- Lid over the driver board on top of a small laser module, to keep fingers and loose objects off it.
- Datum: the module's upright axis, x right.
- The board is 40 x 40 mm, and spacers hold the lid 12 mm above it.
- Four M3 screws on a 32 mm square pass through lid, board and fan into the heat sink. An earth terminal lies under one head.
- A plug goes into the board from above, centred at x -16.5. It measures 5.2 mm along x and 9.7 mm across, and is pulled out by hand with its three wires.
- The lid should stay within the module's 40 mm square, since the module travels close to other parts.
- Loads: screw clamping and an occasional push. Indoors, warm air.
- Yearly need: 10,000.

A flat lid with four holes needs no mould, so it is cut by laser from 2 mm acrylic. Clear orange sheet lets the user see the board. The spacers back the sheet right under the screw heads, so the clamping squeezes it there but does not bend it. Elsewhere it only has to take a push between supports 32 mm apart.

It fills the 40 mm square. The corners have a 4 mm radius centred on the screw holes; with 3.6 mm holes that leaves an even 2.2 mm of material round each corner.

A notch in the left edge, 7 mm deep and 16 mm wide, lets the plug in from above. It leaves 0.9 mm behind the plug and 3 mm at each end. That is room for a small tool but not for fingers, so by hand the plug is drawn out by its three wires, held together. The notch stays 6 mm from the nearest screw holes, so the strips beside it remain stiff.

CAD program (CadQuery, mm):

```python
"""Top cover."""

import cadquery as cq

COVER_T = 2
HOLE_M3 = 3.6
SINK = 40
FAN_PITCH = 32
COVER_R = 4
COVER_NOTCH = (7, 16)

notch = (  # the plug goes in here
    cq.Workplane("XY")
    .center(-SINK / 2, 0)
    .rect(2 * COVER_NOTCH[0], COVER_NOTCH[1])
    .extrude(COVER_T)
    .edges("|Z")
    .fillet(1.5)
)

cover = (
    cq.Workplane("XY")
    .rect(SINK, SINK)
    .extrude(COVER_T)
    .edges("|Z")
    .fillet(COVER_R)
    .cut(notch)
    .cut(
        cq.Workplane("XY")
        .rarray(FAN_PITCH, FAN_PITCH, 2, 2)
        .circle(HOLE_M3 / 2)
        .extrude(COVER_T)
    )
)

result = cover
```
